Design the right-hand upright of a soldering robot's bridge. Coordinates: y rearwards from the machine's middle, z up from the bench.

It stands against the base's side plate, which ends at z 165.5 and offers M6 threads, 12 mm deep, at y 177, 237, 297 and z 47, 100, 153, except the middle one. Two 5 mm dowels stand out 9 mm at y 192 and 282, z 126. The beam's end, y 203 to 316 and z 568 to 680, has M6 threads at y 231, 266, 301 and z 583, 665. A cover strip lies across the front at y 190, with M4 screws at z 588 and 660. Outside, a screen arm takes M6 screws at y 217, z 455.5 and 504.5, and loads them with 6.5 N·m. Cable clips need M4 at the back, z 220 and 380.

The reversing head pushes each column sideways with 60 N at beam height; allow 0.2 mm of sway. The beam keeps the top from tilting. 120 a year.

Sway sets the thickness. The column is free for 402 mm between base and beam and held upright at both ends, so its stiffness is 12EI/L³. A 15 mm aluminium plate, 126 mm deep at the top, gives 450 N/mm, and 60 N moves it 0.13 mm. At 10 mm it would move 0.45 mm.

I mill it from 6061 plate. The foot is 154 mm deep to take in the three rows of base screws; the front edge then tapers back to y 190, where the strip lies. M6 heads sink 6.5 mm from outside, so an M6 × 20 screw reaches 11.5 mm into the side plate.

One dowel hole is round and the other a slot, 8 × 5.04 mm. The second pin only sets the angle, and small errors in spacing do no harm. The arm's threads go right through, and the edge threads are 9 mm deep.

CAD program (CadQuery, mm):

```python
"""Right column."""

import cadquery as cq


def grid(first, second):
    return [(a, b) for a in first for b in second]


def pair(half, middle=0):
    return (middle - half, middle + half)


def row(count, pitch, middle=0):
    return [middle + (k - (count - 1) / 2) * pitch for k in range(count)]


PITCH = {2: 0.4, 3: 0.5, 4: 0.7, 5: 0.8, 6: 1.0, 8: 1.25, 10: 1.5}
CLEARANCE = {3: 3.4, 4: 4.5, 5: 5.5, 6: 6.6}
COUNTERBORE = {3: (6.5, 3.5), 4: (8, 4.5), 5: (9.5, 5.5), 6: (11, 6.5)}
LEAD_IN = 0.4
SLIP = 0.04
REAR = 316
FOOT_H = 35
COLUMN_CLIP_Z = (220, 380)
COLUMN_T, COLUMN_TOP, COLUMN_FOOT_Y, COLUMN_HEAD_Y, COLUMN_TAPER = 15, 680, 162, 190, (175, 565)
COLUMN_SCREWS = [p for p in grid(row(3, 60, 237), row(3, 53, 100)) if p != (237, 100)]
COLUMN_DOWELS, DOWEL_D = grid([126], pair(45, 237)), 5  # (z, y)
BEAM_Z = 624
BEAM_PORTS = grid(row(3, 35, 266), pair(41, BEAM_Z))
STRIP_Z = pair(36, BEAM_Z)
ARM_SCREWS = grid([217], pair(24.5, 480))


def tapped(body, m, depth):
    """A blind thread, drilled three pitches deeper."""
    return body.cboreHole(m - PITCH[m], m, depth, depth + 3 * PITCH[m])


outer = cq.Workplane("YZ", origin=(COLUMN_T, 0, 0))
inner = cq.Workplane("ZY")
front = cq.Workplane("XZ", origin=(0, COLUMN_HEAD_Y, 0))
rear = cq.Workplane("ZX", origin=(0, REAR, 0))

# the outline, with the two bends of the tapered front edge rounded
outline = (
    cq.Sketch()
    .polygon([
        (COLUMN_FOOT_Y, FOOT_H),
        (REAR, FOOT_H),
        (REAR, COLUMN_TOP),
        (COLUMN_HEAD_Y, COLUMN_TOP),
        (COLUMN_HEAD_Y, COLUMN_TAPER[1]),
        (COLUMN_FOOT_Y, COLUMN_TAPER[0]),
        (COLUMN_FOOT_Y, FOOT_H),
    ])
    .vertices(cq.selectors.BoxSelector(
        (COLUMN_FOOT_Y - 1, COLUMN_TAPER[0] - 1, -1),
        (COLUMN_HEAD_Y + 1, COLUMN_TAPER[1] + 1, 1),
    ))
    .fillet(100)
    .reset()
)

plate = cq.Workplane("YZ").placeSketch(outline).extrude(COLUMN_T)

# counterbored holes for cap screws
plate = (
    plate.copyWorkplane(outer)
    .pushPoints(COLUMN_SCREWS + BEAM_PORTS)
    .cboreHole(CLEARANCE[6], *COUNTERBORE[6])
)

# a fitting bore with its lead-in
plate = (
    plate.copyWorkplane(inner)
    .pushPoints(COLUMN_DOWELS[:1])
    .cskHole(DOWEL_D, DOWEL_D + 2 * LEAD_IN, 90, depth=10)
)

# the second dowel only clocks the column
plate = (
    plate.copyWorkplane(inner)
    .pushPoints(COLUMN_DOWELS[1:])
    .slot2D(DOWEL_D + 3, DOWEL_D + SLIP, 90)
    .cutBlind(-10)
)

plate = tapped(plate.copyWorkplane(front).pushPoints(grid([COLUMN_T / 2], STRIP_Z)), 4, 9)
plate = plate.copyWorkplane(outer).pushPoints(ARM_SCREWS).hole(6)
plate = tapped(plate.copyWorkplane(rear).pushPoints(grid(COLUMN_CLIP_Z, [COLUMN_T / 2])), 4, 9)

result = plate
```
